Once the jaws of a bag gripper have closed under a bag, a guided air cylinder presses this pad on top so that the bag can't slide. The push is 750 N.

Measure from the centre of the cylinder's plate, x along the jaws and y across. The plate is 56 × 130 and takes M6 screws on 36 × 48. Four M8 screws further up, on 78 × 70, hold the whole gripper; their Ø13 heads and the key must pass through the pad. The jaw arms leave 290 in x, the closed blades 316 in y. Above the plate's lower face only 18 mm is free.

Bags are paper, 480 × 280, dusty and abrasive, and mustn't tear. One per gripper, 300 a year.

A wide pad spreads the push: 250 × 170 mm brings 750 N down to about 18 kPa on the paper. It also keeps 20 mm from the jaw arms at each end.

The plate is narrow in x, so the pad overhangs it by 97 mm at both ends. Flat 2 mm sheet would bear about 125 MPa there and flap. I bend both long edges up. With the lips the stress falls to about 38 MPa, and the bag meets a rounded bend instead of a cut edge along those sides. The two 170 mm ends don't have that, and they press on the paper too, as the bag is longer than the pad. Left square from the laser, they could tear it. So the lower edges of both ends, corners included, and of the Ø16 holes are rounded to 1 mm, half the sheet's thickness. The 6.6 mm holes stay square, as their screws' heads cover them. The lips rise 16 mm above the plate's face, inside the 18 allowed.

It is 304 stainless, laser cut, rounded at those edges while flat, and bent twice: abrasive dust would soon wear paint off. Four 6.6 mm holes take the pad's screws. Four Ø16 holes let the gripper's M8 heads through, so the gripper comes off with its pad in place.

CAD program (build123d, mm):

```python
"""Top pad. Here x runs across the jaws and y along them; z = 0 is the pad's underside, 2 below the lower face of the cylinder's plate."""

import math
from typing import NamedTuple
from build123d import *

DOWN = (0, 0, -1)
LEFT = (0, 1, 0)
FORE = (1, 0, 0)
PITCH = {3: 0.5, 4: 0.7, 5: 0.8, 6: 1, 8: 1.25, 10: 1.5, 12: 1.75, 16: 2, 20: 2.5}
CLEAR = {3: 3.4, 4: 4.5, 5: 5.5, 6: 6.6, 8: 9, 10: 11, 12: 13.5, 16: 17.5, 20: 22}
CAP_HEAD = {3: (5.5, 2.5), 4: (7, 3), 5: (8.5, 4), 6: (10, 5), 8: (13, 6), 10: (16, 8), 12: (18, 10), 16: (24, 14), 20: (30, 17)}  # ISO 4762 head, key
DRILL_POINT = 140
TAP_RUNOUT = 3  # pitches drilled past a blind thread
REAM_RUNOUT, REAM_STOCK = 2, 0.2


class Holes(NamedTuple):
    """Like holes with their mouths at the points. seat: diameter and height of a counterbore or spot face over the mouth; fine: a fine thread's pitch; lead: the chamfer at the mouth."""
    at: list
    out: tuple
    d: float
    depth: float
    kind: str = "drill"
    blind: bool = False
    seat: tuple = None
    fine: float = None
    lead: float = 0

    @property
    def pitch(self):
        return self.fine or PITCH[self.d]


class Bore(NamedTuple):
    """A round cut, depth under and rise over the point. core: the diameter that is open before; lead: the chamfer at its mouth."""
    at: tuple
    out: tuple
    d: float
    depth: float
    core: float = 0
    rise: float = 0
    lead: float = 0


class Spigot(NamedTuple):
    """A round pilot with its end at the point, cut out of a boss of diameter raw."""
    at: tuple
    out: tuple
    d: float
    depth: float
    raw: float
    lead: float = 1


class Flat(NamedTuple):
    """A faced rectangle about the point, open on all sides, with rise of stock on it."""
    at: tuple
    out: tuple
    length: float
    width: float
    rise: float


class Strip(NamedTuple):
    """Bent sheet: its underside follows the path in x and z, and it is width wide about y = 0."""
    path: list
    width: float
    t: float
    holes: list


def facing(at, out, turn=0):
    """The plane through a point whose z is out; its x is the frame's x, or its y where out lies along x."""
    x = Vector(LEFT if abs(out[0]) > 0.99 else FORE)
    x = (x - Vector(out) * x.dot(Vector(out))).rotate(Axis((0, 0, 0), out), turn)
    return Plane(origin=at, x_dir=x, z_dir=out)


def corners(length, width):
    return [(i * length / 2, j * width / 2) for i in (-1, 1) for j in (-1, 1)]


def passing(at, out, screw, depth, sunk=0):
    """Clearance holes for a screw, with a counterbore that rises by sunk."""
    return Holes(at, out, CLEAR[screw], depth, seat=(CAP_HEAD[screw][0] + (2 if screw > 6 else 1), sunk) if sunk else None)


def level(z, places):
    return [(*p, z) for p in places]


ADAPTER_SCREWS = corners(78, 70)
PAD_PLATE_SCREWS = corners(36, 48)
PAD_EDGE = 1  # radius of the cut edges that press on the paper
PAD = Strip([(-85, 18), (-85, 0), (85, 0), (85, 18)], 250, 2, [passing(level(0, [p[::-1] for p in PAD_PLATE_SCREWS]), DOWN, 6, 2), Holes(level(0, [p[::-1] for p in ADAPTER_SCREWS]), DOWN, 16, 2)])


def trace(points):
    """An outline as (start, end, centre, turn): a line, or an arc that turns left (1) or right (-1)."""
    bends = []
    for k, point in enumerate(points):
        before, here, after = (complex(*p[:2]) for p in (points[k - 1], point, points[(k + 1) % len(points)]))
        size = point[2] if len(point) > 2 else 0
        coming, going = (here - before) / abs(here - before), (after - here) / abs(after - here)
        angle = math.atan2((going / coming).imag, (going / coming).real)
        back = size * math.tan(abs(angle) / 2) if size > 0 else -size
        side = math.copysign(1, angle) if size > 0 else 0
        bends.append((here - coming * back, here + going * back, here - coming * back + coming * 1j * side * size, side))
    steps = []
    for bend, following in zip(bends, bends[1:] + bends[:1]):
        steps += [bend, (bend[1], following[0], 0j, 0)]
    return [(*((p.real, p.imag) for p in step[:3]), step[3]) for step in steps if abs(step[1] - step[0]) > 1e-6]


def outline(points, plane=Plane.XY):
    """The sketch of an outline on a plane."""
    edges = []
    for start, end, centre, side in trace(points):
        a, b, c = Vector(start), Vector(end), Vector(centre)
        edges.append(Edge.make_three_point_arc(a, c + ((a + b) / 2 - c).normalized() * (a - c).length, b) if side else Edge.make_line(a, b))
    return plane * Face(Wire(edges))


def side_plane(y):
    """x and z of the frame, seen from the right."""
    return Plane.XZ.offset(-y)


def drill_size(holes):
    """The drill's diameter, and the depth to its shoulder."""
    if holes.kind == "tap":
        return holes.d - holes.pitch, holes.depth + holes.blind * TAP_RUNOUT * holes.pitch
    if holes.kind == "ream":
        return holes.d - REAM_STOCK, holes.depth + holes.blind * REAM_RUNOUT
    return holes.d, holes.depth


def point_length(d):
    return d / 2 / math.tan(math.radians(DRILL_POINT / 2))


def cut_profile(cut):
    """The room that a round cut leaves."""
    r = cut.d / 2
    if isinstance(cut, Spigot):
        return [(r, -cut.depth), (cut.raw / 2, -cut.depth), (cut.raw / 2, 0), (r - cut.lead, 0), (r, -cut.lead)]
    if isinstance(cut, Bore):
        mouth = [(r, -cut.lead), (r + cut.lead, 0)] if cut.lead else [(r, cut.rise)]
        return [(0, -cut.depth), (r, -cut.depth), *mouth, (0, mouth[-1][1])]
    d, depth = drill_size(cut)
    floor = [(0, -depth - point_length(d)), (d / 2, -depth)] if cut.blind else [(0, -depth), (r, -depth)]
    step = [(d / 2, -cut.depth), (r, -cut.depth)] if cut.blind and d < cut.d else []
    seat = [(cut.seat[0] / 2, 0), (cut.seat[0] / 2, cut.seat[1]), (0, cut.seat[1])] if cut.seat else [(0, 0)]
    return [*floor, *step, *[(r, -cut.lead)] * bool(cut.lead), (r + cut.lead, 0), *seat]


def machine(cuts):
    """Cuts flats, bores, pilots and holes."""
    for cut in cuts:
        if isinstance(cut, Flat):
            with Locations(facing(cut.at, cut.out)):
                Box(cut.length, cut.width, cut.rise, align=(Align.CENTER, Align.CENTER, Align.MIN), mode=Mode.SUBTRACT)
            continue
        room = Solid.revolve(outline(cut_profile(cut), Plane.XZ), 360, Axis.Z)
        with Locations(*[facing(at, cut.out) for at in (cut.at if isinstance(cut, Holes) else [cut.at])]):
            add(room, mode=Mode.SUBTRACT, clean=False)


def slab(points, plane, height, edge=0, mode=Mode.ADD):
    """A straight extrusion along the plane's normal, with the edges of both ends rounded."""
    with BuildPart(mode=Mode.PRIVATE) as block:
        extrude(outline(points, plane), height, dir=plane.z_dir)
        if edge:
            fillet([e for e in block.edges() if abs((e % 0.5).dot(plane.z_dir)) < 0.01], edge)
    add(block.part, mode=mode)


def bend_radius(t):
    return t if t < 3 else 1.5 * t


strip = PAD
windows = ()

path, t = [complex(*p) for p in strip.path], strip.t
ways = [(b - a) / abs(b - a) for a, b in zip(path, path[1:])]
under, over = [], []
for at, coming, going in zip(path, ways[:1] + ways, ways + ways[-1:]):
    turn, top = ((going / coming).imag > 0.01) - ((going / coming).imag < -0.01), at + 1j * t * (coming + going) / (1 + (going / coming).real)
    under.append((at.real, at.imag, abs(turn) * (bend_radius(t) + t * (turn > 0))))
    over.append((top.real, top.imag, abs(turn) * (bend_radius(t) + t * (turn < 0))))
with BuildPart() as sheet:
    slab(under + over[::-1], side_plane(strip.width / 2), strip.width)
    for window in windows:
        slab(window, Plane.XY, t, mode=Mode.SUBTRACT)
    machine(strip.holes)
    # The ends' rounding runs on round the bends and up the lips; the small holes lie under their screws' heads
    lower = sheet.edges().group_by(Axis.Z)[0]
    fillet(lower.filter_by(Axis.X) + lower.filter_by(GeomType.CIRCLE).group_by(SortBy.RADIUS)[-1], PAD_EDGE)

result = sheet.part
```
